A 40 mm steel lifting screw slides 152 mm up and down through the iron cover of a jack, and this piece guides it there. Heights count from a seat face inside the cover: above it is a 45 mm H7 bore, 21 mm long; below it there is room 55 mm in diameter and 3 mm high, down to a turning wheel. Two opposed keys stop the screw from rotating; their tails, 8 mm wide and 18 mm long with 1.5 mm corners, pass outward through this piece into the cover, centred 9.2 mm above the seat, while their 22 mm blades stay inside. The cover takes the keys' torque, and the platform's guides take most side load. Grease reaches it with each stroke, dust comes from above, and 300 a year are wanted.

Steel sliding on iron with little grease would scuff, so the bush is phosphor bronze, turned and bored in one chucking to keep both diameters true to each other.

It is 45.06 mm outside, a press fit in the cover. The bore is made 40.15 mm because pressing takes back about 0.05, which leaves 0.1 mm of play on the screw.

A 51 mm flange, 2 mm thick, sits under the seat face. The wheel is then only 1 mm below it, so the bush cannot drop out if the press fit ever loosens.

Two windows of 8 x 18 mm are milled through the wall for the key tails. The keys go in from inside, and their longer blades cannot follow, so they are captive. The windows stop 2.3 mm short of the upper end; that closed ring and the flange hold the bush together.

CAD program (build123d, mm):

```python
"""Guide bush. It is pressed into the cover from below, so its flange is caught between cover and wheel; its two windows hold the keys."""

from build123d import *

BUSH_PRESS = 0.06
SCREW_D = 40
BUSH_OD, BUSH_L, BUSH_FLANGE, BUSH_FLANGE_T, BUSH_BORE = 45, 20.5, 51, 2, SCREW_D + 0.15  # the press takes back 0.05 of the bore
GUIDE_KEY_W = 8
GUIDE_KEY_L = 18
GUIDE_KEY_R = 1.5
GUIDE_KEY_AT = 9.2


def section(*corners):
    """Half the section of a round piece, from corners (radius, z); a third number is a chamfer, or a radius if it is negative."""
    with BuildSketch() as half:
        Polygon(*[corner[:2] for corner in corners], align=None)
        for r, z, size in (corner for corner in corners if len(corner) > 2):
            vertex = half.vertices().sort_by_distance((r, z, 0))[0]
            chamfer(vertex, size) if size > 0 else fillet(vertex, -size)
    return Plane.XZ * half.sketch


BUSH_OUTSIDE = [((BUSH_OD + BUSH_PRESS) / 2, BUSH_L, 0.5), ((BUSH_OD + BUSH_PRESS) / 2, 0), (BUSH_FLANGE / 2, 0), (BUSH_FLANGE / 2, -BUSH_FLANGE_T, 0.3)]
BUSH_INSIDE = [(BUSH_BORE / 2, BUSH_L, 0.5), (BUSH_BORE / 2, -BUSH_FLANGE_T, 0.5)]


def bush_window():
    with BuildSketch(Plane.YZ) as window:
        with Locations((0, GUIDE_KEY_AT)):
            RectangleRounded(GUIDE_KEY_W, GUIDE_KEY_L, GUIDE_KEY_R)
    return window.sketch


with BuildPart() as bush:
    revolve(section(*BUSH_OUTSIDE, *BUSH_INSIDE[::-1]), Axis.Z)
    extrude(bush_window(), amount=BUSH_OD, both=True, mode=Mode.SUBTRACT)

result = bush.part
```
